The foam hide of a figure's tail is glued to a light steel cage around a central tube. This part gives the cage its shape at one station.

- Central tube: 30 mm square steel, centred in the section.
- The foam's hollow here is an upright oval, 124 mm high and 105 mm wide, with round top and bottom.
- Three 6 mm rods run lengthwise just inside the outline and are welded to it.
- A visitor's hand presses on the tail with 150 N. Foam and rods spread this over four stations, about 40 N each.
- Made at a rate of 60 a year, by hand-fed machines.

Ring and support can be one piece. A 6 mm S235 rod starts as a straight spoke against the side of the tube, along its full 30 mm height. It turns outward in a 12 mm bend and then runs round the oval, back to the spoke. That saves a separate strut and one of its two welds; the spoke still needs the one to the tube.

The oval is two arcs of 49.7 mm centreline radius, joined by 18.7 mm straights, so the bender needs only two radii. The free end stops short of the spoke's bend, to leave room for it.

The spoke holds the ring from one side. A 40 N press down on the far side bends the rod most at the ring's near side, beyond the spoke and 99 mm away. That gives 3.97 N m on 21.2 mm³, or 187 MPa. S235 yields at 235 MPa, so the rod holds.

CAD program (CadQuery, mm):

```python
"""Tail middle hoop C. The origin is the spoke's foot, on the rod's centreline; x runs up the spoke, and y outward from the tube."""

import math
import cadquery as cq

HOOP_ROD, HOOP_BEND = 6, 12

# the outside of the cage's end hoops (low, high, half width)
first, last = (-74, 74, 62), (-56, 56, 48)
ends = (-60, -360)
x, spoke, foot = -260, 15, -15

share = (x - ends[0]) / (ends[1] - ends[0])
low, high, half = [a + (b - a) * share for a, b in zip(first, last)]
r = half - HOOP_ROD / 2
past = math.degrees(math.asin((spoke + HOOP_ROD / 2 + HOOP_BEND) / (r - HOOP_BEND)))
rise = high - half + (r - HOOP_BEND) * math.cos(math.radians(past)) - foot
end = past - math.degrees((HOOP_BEND + HOOP_ROD) / r)

# centres of the bend and of the hoop's two round ends
bend = (rise, HOOP_BEND)
top = (high - half - foot, -spoke - HOOP_ROD / 2)
bottom = (low + half - foot, -spoke - HOOP_ROD / 2)


def polar(centre, radius, angle):
    a = math.radians(angle)
    return (centre[0] + radius * math.cos(a), centre[1] + radius * math.sin(a))


path = (
    cq.Workplane("XY")
    .lineTo(rise, 0)
    .threePointArc(polar(bend, HOOP_BEND, (past - 90) / 2), polar(bend, HOOP_BEND, past))
    .threePointArc(polar(top, r, (past + 90) / 2), polar(top, r, 90))
    .lineTo(*polar(bottom, r, 90))
    .threePointArc(polar(bottom, r, 180), polar(bottom, r, 270))
    .lineTo(*polar(top, r, -90))
    .threePointArc(polar(top, r, (end - 90) / 2), polar(top, r, end))
)

result = cq.Workplane("YZ").circle(HOOP_ROD / 2).sweep(path)
```
